The arms of a drone fold, and their electric leads run through the joint. Just beyond it the leads must be fixed to the swinging half, and the outer tube closed against water.

Interfaces, with x along the arm from the joint's face:
- A round throat of 24 mm, from x = 0 to 4, its centre 3.5 mm to one side of the arm's axis.
- From x = 4 a tube with a 32 mm bore, on the axis.
- Up to four leads side by side in a row 14.1 mm long, the thickest 4.5 mm. The row's middle lies 7.5 mm from the arm's axis, on the throat's side, and the row stands upright.
- An elastic cord pulls the leads toward the joint with up to 20 N.
- The leads flex at the joint's face whenever the arm folds.

Need: 800 a year.

The part is a plug with a flange, potted onto the leads with soft silicone, which seals round each of them.

The plug is 23.8 mm in diameter and fills the throat's 4 mm. Behind it a flange of 31.4 x 1.5 mm sits inside the tube's bore. The cord pulls toward the joint, so it draws the flange against the shoulder, and the glue has little to carry. Plug and flange have different centres, as throat and tube do; that keeps the part from turning and the row of leads upright.

The slot for the leads is 16 x 7 mm, about 1 mm larger than the row all round, which leaves room for silicone. Toward the joint it flares by 12°, so the leads don't bend over a sharp edge.

Sintered PA12 suits the offset shapes and the flare without a tool, and it doesn't cut into insulation.

CAD program (OpenSCAD, mm):

```openscad
// Harness anchor. Potted on the leads with soft silicone, it fixes them to the swinging half
// and seals the outer tube. Its flange takes the cord's pull. The joint's face lies at x = 29
// here, and the arm's axis at y = z = 0

$fn = 96;
eps = 0.01;

TUBE_BORE = 32;
SPLIT_X = 29;
// the outer half's throat and the anchor in it
THROAT = 24;
THROAT_Y = 3.5;
ANCHOR_SLOT = [7, 16];
ANCHOR_Y = 7.5;
ANCHOR_FLANGE = 1.5;
ANCHOR_FLARE = 12;
OUTER_FLOOR = 33;

width = ANCHOR_SLOT[0];
height = ANCHOR_SLOT[1];

// Revolves a closed list of [radius, place along x] about the x axis.
module turn(profile) {
    rotate([0, 90, 0])
        rotate_extrude()
            polygon(profile);
}

// A slot along z, from x = 0 to length, whose edge lies grow further out at x = 0.
module slot(length, grow = 0) {
    hull()
        for (side = [-1, 1])
            translate([0, 0, side * (height - width) / 2])
                rotate([0, 90, 0])
                    cylinder(h = length, r1 = width / 2 + grow, r2 = width / 2);
}

module anchor() {
    depth = OUTER_FLOOR - SPLIT_X;
    slot_x = OUTER_FLOOR - ANCHOR_FLANGE;

    difference() {
        union() {
            translate([0, THROAT_Y, 0])
                turn([
                    [0, SPLIT_X],
                    [THROAT / 2 - 0.6, SPLIT_X],
                    [THROAT / 2 - 0.1, SPLIT_X + 0.5],
                    [THROAT / 2 - 0.1, OUTER_FLOOR + eps],
                    [0, OUTER_FLOOR + eps]
                ]);
            translate([OUTER_FLOOR, 0, 0])
                rotate([0, 90, 0])
                    cylinder(h = ANCHOR_FLANGE, d = TUBE_BORE - 0.6);
        }
        translate([slot_x - eps, ANCHOR_Y, 0])
            slot(depth + eps);
        translate([slot_x - depth, ANCHOR_Y, 0])
            slot(depth, depth * tan(ANCHOR_FLARE));
    }
}

anchor();
```
